- Holds the tension roller of a two-belt drive. It is set by hand at service and then clamped.
- Datum: the pivot post's axis; x to the rear, z up.
- Pivot post and clamp post: 20 mm in diameter, flush with each other, each with an M8 thread. The clamp post is at x −115, z +4.
- Roller stud: 20 mm collar with an M8 thread, at x −41, z −86 in mid-setting. The roller's middle is 30 mm out from the arm's face.
- The roller must be able to move at least 55 mm to follow belt stretch.
- Load: up to 0.4 kN from the belts, with vibration.
- Under a guard, in dust.
- 300 a year.

The arm moves only at service, so it needs no bearing, just a round hole for the pivot and a curved slot for the clamp. It is a flat plate of 6.35 mm S235, laser cut in one pass.

The slot is 9 mm wide, follows a 115 mm radius about the pivot and allows 20° each way. The roller sits 95 mm from the pivot, so it moves 65 mm from end to end. Clamping 115 mm away, further out than the roller, keeps the belts from turning the arm.

The outline wraps round pivot, slot and stud as one solid plate. The roller's load acts 33 mm from the plate's middle, which makes 13 N m. Taken wholly as bending through the stud hole, where 23 mm of width is left, that gives about 85 MPa.

CAD program (build123d, mm):

```python
"""Side arm. The pivot post's axis, the brief's datum, is at x 191, z 369 here; x runs to the rear and z up."""

import math
from build123d import *

T6 = 6.35
CLEAR = {3: 3.4, 4: 4.5, 5: 5.5, 6: 6.6, 8: 9, 10: 11, 12: 13.5}  # ISO 273 clearance holes
SIDE_PIVOT = (191, 369)
SIDE_JOCKEY, SIDE_CLAMP, SIDE_SWING = (150, 283), (76, 373), 20  # the swing is in degrees each way from mid-setting, and moves the roller 65 mm from end to end


def punch(d, *points):
    with Locations(*points):
        Circle(d / 2, mode=Mode.SUBTRACT)


def slope(a, b):
    return math.degrees(math.atan2(b[1] - a[1], b[0] - a[0]))


def ring(centre, d, count, start=0):
    return [(centre[0] + d / 2 * math.cos(a), centre[1] + d / 2 * math.sin(a)) for a in (math.radians(start + 360 * i / count) for i in range(count))]


def wrap(wheels):
    """The line of a belt, anticlockwise round wheels ((x, y), radius); a wheel that bears on its back has a negative radius."""
    runs, edges = [], []
    for (a, ra), (b, rb) in zip(wheels, wheels[1:] + wheels[:1]):
        angle = math.radians(slope(a, b)) - math.asin((rb - ra) / math.dist(a, b))
        out = Vector(math.sin(angle), -math.cos(angle))
        runs.append((Vector(*a) + out * ra, Vector(*b) + out * rb))
    for before, run in zip(runs[-1:] + runs, runs):
        edges += [Edge.make_tangent_arc(before[1], before[1] - before[0], run[0]), Edge.make_line(*run)]
    return edges


with BuildPart() as arm:
    with BuildSketch(Plane.XZ):
        reach, middle = math.dist(SIDE_PIVOT, SIDE_CLAMP), slope(SIDE_PIVOT, SIDE_CLAMP)
        ends = [ring(SIDE_PIVOT, 2 * reach, 1, middle + way * SIDE_SWING)[0] for way in (-1, 0, 1)]
        add(Face(Wire(wrap([(SIDE_PIVOT, 14), (ends[0], 16), (ends[1], 18), (ends[2], 16), (SIDE_JOCKEY, 16)]))))
        SlotArc(Edge.make_three_point_arc(*ends), CLEAR[8], mode=Mode.SUBTRACT)
        punch(CLEAR[8], SIDE_PIVOT, SIDE_JOCKEY)
    extrude(amount=T6 / 2, both=True)

result = arm.part
```
